This block spreads one pumped liquid evenly over sixteen fine tubes above a microplate. It sits on the flat top of an arm and comes off by hand. Datum: the middle of the tube row, on the arm's top face.

- Tubes: 1.6 mm outside, 0.4 bore, 26 long, at 4.5 mm pitch. Tips lie 21 mm below the datum face. No glue may touch the liquid.
- The arm's edge is 4 mm behind the row.
- M3 nuts under the arm lie 16 mm behind the row, 28 mm left and 21 mm right. Thumbscrews are M3 x 16; sheet and nut are 3 mm thick together.
- Hose fitting: M5 thread 10 mm long, 8.5 mm hexagon, O-ring 5 x 1. Hexagon and barb stand out 12 mm. The hose comes from behind, over the arm.
- Rubber plugs, 4.5 mm in diameter and 5 mm long, are available.
- Flow 3 ml/s of water at up to 1.5 bar, 4.4 bar if blocked. Each tube drops about 7,900 Pa.
- Cleaned with detergent, 70% ethanol and a brush or wire.
- 400 a year.

Even flow needs a channel whose loss is tiny beside that of the tubes. A 4 mm bore loses under 50 Pa over its 84 mm run, against 7,900 Pa in a tube. It is drilled right through, so pulling both plugs opens it for cleaning. The plugs are squeezed 11%.

PVC bears the cleaning liquids and holds a reamed fit. The block is milled, since sixteen fine seats and a cross channel would make a costly mould.

Each tube is pressed dry into a 1.58 mm seat, 5 mm deep, against a shoulder. That sets the tips at 21 mm. A 0.8 mm hole leads on to the channel.

The block is 102 x 32 mm and 12.7 mm high, so the 16 mm thumbscrews just pass through their nuts. A notch at one rear corner takes the hose fitting within the outline. Its O-ring lies in a recess 0.8 mm deep, which squeezes it by a fifth.

The part in OpenSCAD (millimetres):

```openscad
// Manifold. The middle of the tube row is at x = 2, y = 154; z = 0 is the arm's top face, and the rear faces -y.

$fn = 96;
eps = 0.01;

MANIFOLD_X0 = -43;
MANIFOLD_X1 = 59;
MANIFOLD_Y0 = 128;
MANIFOLD_Y1 = 160;
MANIFOLD_H = 12.7;
NOTCH_X = 44.5;
NOTCH_Y = 142;
BARB_X = 52;
BARB_TAP = 12.5;
BARB_GLAND = [7.4, 0.8];  // squeezes an O-ring 5 x 1 by a fifth
THUMBSCREWS = [[-26, 138], [23, 138]];
CHANNEL_D = 4;
CHANNEL_Z = 7.8;
TUBE_Y = 154;
TUBE_MID = 2;
TUBE_SEAT = [1.58, 5];  // each is pressed dry against the shoulder under its feed hole
TUBE_FEED = 0.8;
TUBES = [for (k = [0:15]) TUBE_MID + 4.5 * (k - 7.5)];  // one column of a 384-well plate

// A hole that starts at the origin and runs along +z.
module hole(d, depth) {
    translate([0, 0, -eps])
        cylinder(d = d, h = depth + eps);
}

// A rectangle by its edges.
module span(x0, x1, y0, y1, radius = 0) {
    offset(r = radius)
        translate([x0 + radius, y0 + radius])
            square([x1 - x0 - 2 * radius, y1 - y0 - 2 * radius]);
}

module manifold_outline() {
    difference() {
        span(MANIFOLD_X0, MANIFOLD_X1, MANIFOLD_Y0, MANIFOLD_Y1);
        span(NOTCH_X, MANIFOLD_X1 + 5, MANIFOLD_Y0 - 5, NOTCH_Y, 2.2);  // round inside corner
    }
}

mid = MANIFOLD_H / 2;

difference() {
    linear_extrude(MANIFOLD_H)
        manifold_outline();

    translate([MANIFOLD_X0, TUBE_Y, CHANNEL_Z])
        rotate([0, 90, 0])
            hole(CHANNEL_D, MANIFOLD_X1 - MANIFOLD_X0 + eps);

    translate([BARB_X, NOTCH_Y, mid])
        rotate([-90, 0, 0]) {
            hole(5, BARB_TAP);
            hole(BARB_GLAND[0], BARB_GLAND[1]);
        }

    for (x = TUBES)
        translate([x, TUBE_Y, 0]) {
            hole(TUBE_SEAT[0], TUBE_SEAT[1]);
            hole(TUBE_FEED, CHANNEL_Z);
        }

    for (p = THUMBSCREWS)
        translate(p)
            hole(3.2, MANIFOLD_H + eps);
}
```
